A motor controller on a drone's arm needs a back plate that also joins the two motor plates above and below it.

The motor plates are 42 mm apart. M3 countersunk screws come through each, 25 mm to either side of the controller's middle and 22.5 mm sideways from the boom's axis. The boom's flat side is 17.5 mm from that axis; stay 2 mm off it. Clamps leave 99 mm of length, from 46 mm inboard to 53 mm outboard of the controller's middle. The controller's case, 82 x 36 mm, lies open against your outer face, with M3 threads at (±37, ±14). It must be shut against rain, with sealant. Each motor pulls with up to 210 N, 121 mm further out, and this tends to slide one plate past the other. Mass at the arm's tip is unwelcome. 480 a year.

As a web between two plates, this part mainly sees shear, so a plain block of 6061-T6 is strong enough. It is milled to 82 x 42 x 6 mm: the case's length, and exactly the distance between the motor plates.

The thickness follows from the edge screws. An M3 thread in the middle of a 6 mm edge lies 22.5 mm from the boom's axis if the inner face stands at 19.5 mm, and that keeps the 2 mm gap. Two such threads, 8 mm deep, go into each long edge.

Four screws hold the case from the boom side. They are countersunk, because heads would fill the gap. The outer face is flat and unbroken except for these holes, which gives the sealant a simple joint. A 40 x 32 mm recess, 4 mm deep, takes about 14 g out of the back and leaves a closed 2 mm floor.

CAD program (CadQuery, mm):

```python
"""Controller base. z = 0 faces the boom. It is the web between the motor plates and shuts the case."""

import cadquery as cq

CLEAR = {2.5: 2.9, 3: 3.4, 4: 4.5, 5: 5.5, 6: 6.6, 8: 8.4}
SINK_M3 = 6.8  # countersink for ISO 10642
CLAMP_H = 42
ESC_L = 82
ESC_R = 3
ESC_BASE_T, ESC_EDGE_X, ESC_SCREWS = 6, 25, (74, 28)
ESC_RECESS = (40, 32, 4)
SCREW_DEPTH = 8  # blind M3 threads


recess = (
    cq.Workplane("XY")
    .box(*ESC_RECESS, centered=(True, True, False))
    .edges("|Z")
    .fillet(5)
)

base = (
    cq.Workplane("XY")
    .box(ESC_L, CLAMP_H, ESC_BASE_T, centered=(True, True, False))
    .edges("|Z")
    .fillet(ESC_R)
    .cut(recess)
    .faces("<Z")
    .workplane(origin=(0, 0, 0))
    .rarray(*ESC_SCREWS, 2, 2)
    .cskHole(CLEAR[3], SINK_M3, 90)
)

for side in (">Y", "<Y"):
    base = (
        base.faces(side)
        .workplane(origin=(0, 0, ESC_BASE_T / 2))
        .pushPoints([(ESC_EDGE_X, 0), (-ESC_EDGE_X, 0)])
        .hole(3, SCREW_DEPTH)
    )

result = base
```
